- Joins a crank to the connecting rod that raises a 600 kg lift. Datum: the crank's outer face, on the pin's axis.
- The crank is 28 mm thick. A 36 mm recess round its shaft is centred 31 mm from the pin's axis.
- The rod runs on a lined bush of 20 mm bore. Bush flange, rod and a 1 mm shim stack up to 15.2 mm from the crank's face, and must stay on.
- Load: 4.4 kN laden, 6.5 kN if the lift jams at mid-stroke, centred 7 mm from the face. The crank swings through about 150° a stroke.
- No regular greasing. 1,200 a year.

The bush wants a hard, smooth 20 mm journal, while the crank wants a smaller hole. So the pin is stepped: 19.94 where the rod runs, 17.05 where it is pressed into a 17 mm bore. The smaller seat leaves 4.5 mm of crank beside the recess, where a 20 mm one would leave 3. The step also stops the pin at the right depth.

It is turned from 42CrMo4, induction hardened on the journal and ground. At the step, 6.5 kN × 7 mm = 45.5 N m gives 94 MPa in bending, low for this steel. The seat uses the crank's full 28 mm, which keeps the pressure at its edge to about 80 MPa under that load.

A groove for a standard 20 mm circlip starts 16.2 mm from the face. That leaves about 1 mm of side play over the stack. The pin ends 2.2 mm beyond the groove, enough to back up the clip.

The part in build123d (millimetres):

```python
"""Crank pin. Pressed into the crank up to its shoulder, at z = 0."""

from build123d import *

PIN_D = 20
BUSH_T = 1.5
END_PLAY = 0.5
PIN_CLEAR = 0.06
PIN_END = 3.5
CLIP_PLAY = 0.5
GROOVE_D = 19
GROOVE_W = 1.3
SHIM_T = 1
PRESS = 0.05
THRUST = BUSH_T + END_PLAY  # between two faces that have a bush's flange between them
LINK_T = 12.7
CRANK_T = 28
CRANK_PIN_SEAT = 17


def turned(profile):
    with BuildPart() as part:
        with BuildSketch(Plane.XZ):
            Polygon(*profile, align=None)
        revolve()
    return part.part


JOURNAL_L = THRUST + LINK_T + SHIM_T  # from the crank's face to the far side of the connecting rod's shim
PIN_R = (PIN_D - PIN_CLEAR) / 2
CRANK_PIN_GRIP = JOURNAL_L + CLIP_PLAY

seat, r, groove, end = (CRANK_PIN_SEAT + PRESS) / 2, PIN_R, CRANK_PIN_GRIP, CRANK_PIN_GRIP + PIN_END

result = turned([(0, -CRANK_T), (seat - 0.6, -CRANK_T), (seat, 0.6 - CRANK_T), (seat, 0), (r, 0), (r, groove), (GROOVE_D / 2, groove), (GROOVE_D / 2, groove + GROOVE_W),
               (r, groove + GROOVE_W), (r, end - 0.6), (r - 0.6, end), (0, end)])
```
